To set a robot's turning axis to zero, a fitter compares a pointed mark on the turret with a fixed reference on the foot, which is this part. Measured from the turning axis, the foot offers a level pad with two M6 threads, 24 mm apart along a line 262 mm to the side and centred 30 mm rearward; the turret's mark points down at 238 mm radius, 118 mm above the pad. Between them stands a reducer flange of 235 mm radius, a lug on the turret sweeps past from 252 mm radius outward, and 1,500 references are needed yearly for a dusty, damp hall.

The reference has to rise through a ring only 17 mm wide, between the reducer at 235 mm and the sweeping lug at 252. A thin upright sheet does that where a cast post would not. I fold 2 mm DC01 once, into an angle, and zinc-plate it against damp.

The foot of the angle is 32 mm long and has two 6.6 mm holes. The upright stands 20 mm inward of the screws, so its faces lie 242 and 244 mm from the axis line. Being 42 mm wide, its outer corner reaches 249 mm radius, which still clears the lug by nearly 3 mm.

It is 112 mm high and ends just below the turret's mark. A V-notch in the top edge, 6 mm wide and 8 mm deep, gives the eye a sharp centre to set the mark against.

The part in CadQuery (millimetres):

```python
"""Zero mark plate.

The origin lies on the pad, midway between the two screws; x points inward, square to the
screws' line, y rearward and z up. The turning axis stands at x = 262, y = -30.
"""

import cadquery as cq

SHEET = 2
BEND_RADIUS = 2
CLEARANCE = {3: 3.4, 4: 4.5, 5: 5.5, 6: 6.6, 8: 9, 10: 11, 12: 13.5, 16: 17.5, 20: 24}

PAD_SCREWS = [(-12, 0), (12, 0)]

BEND = BEND_RADIUS + SHEET  # outer radius of the bend

plate = (
    cq.Workplane("XZ")
    .moveTo(-12, 0)
    .lineTo(20 - BEND, 0)
    .tangentArcPoint((20, BEND), relative=False)
    .lineTo(20, 112)
    .lineTo(20 - SHEET, 112)
    .lineTo(20 - SHEET, BEND)
    .tangentArcPoint((20 - BEND, SHEET), relative=False)
    .lineTo(-12, SHEET)
    .close()
    .extrude(21, both=True)
)

screw_holes = (
    cq.Workplane(cq.Plane((0, 0, SHEET), (0, 1, 0), (0, 0, 1)))
    .pushPoints(PAD_SCREWS)
    .circle(CLEARANCE[6] / 2)
    .extrude(-SHEET)
)

# the notch that is read
notch = cq.Workplane("YZ").polyline([(-3, 112), (0, 104), (3, 112)]).close().extrude(30)

result = plate.cut(screw_holes).cut(notch)
```
